The roof of our outdoor substation has three 100 mm openings for bushings that the utility fits on site. Until then, each is shut by a flat round plate, 170 mm across. I need the seal between plate and roof, to keep rain out in transport and storage.

All sizes are from the opening's centre. Four M8 studs stand on a 140 mm circle. Each has a collar 14 mm in diameter and 4 mm high, on which the plate comes to rest, so the collars take the nuts' force and the seal works in a fixed 4 mm gap. The seal must leave the opening free and must not get under the plate where it rests on the collars.

Both faces are painted sheet steel and not perfectly flat. Expect -45 to +40 °C, sun and standing water. With three per substation, that makes 1,200 a year.

A fixed gap between two slightly uneven sheets calls for a soft seal that needs little force. I chose closed-cell EPDM sponge: it follows the sheets, takes up no water and stands weather.

The ring is 6 mm thick when free. In the 4 mm gap it is pressed in by 2 mm, a third of its thickness, and the collars prevent more.

Its bore is 100 mm, the same as the opening. The outside diameter is 125 mm. The collars' inner edges lie on a circle of 140 - 14 = 126 mm, so the ring fits just inside them and cannot hold the plate off its stops. That leaves a sealing band 12.5 mm wide, unbroken by any stud hole.

The shape is flat with two plain edges. At 1,200 a year a steel-rule die is cheap and cuts each ring from sheet in one stroke.

The part in OpenSCAD (millimetres):

```openscad
// Roof gasket.

$fn = 192;

SEAT_D = 100;
BLANK_GASKET_D = 125;
BLANK_GASKET_T = 6;

eps = 0.01;

module tube(bore, outside, start, end) {
    translate([0, 0, start])
        difference() {
            cylinder(d = outside, h = end - start);
            translate([0, 0, -eps])
                cylinder(d = bore, h = end - start + 2 * eps);
        }
}

// Sponge ring inside the studs, whose collars stop the plate when it has pressed the ring in by a third.
module roof_gasket() {
    tube(SEAT_D, BLANK_GASKET_D, -BLANK_GASKET_T / 2, BLANK_GASKET_T / 2);
}

roof_gasket();
```
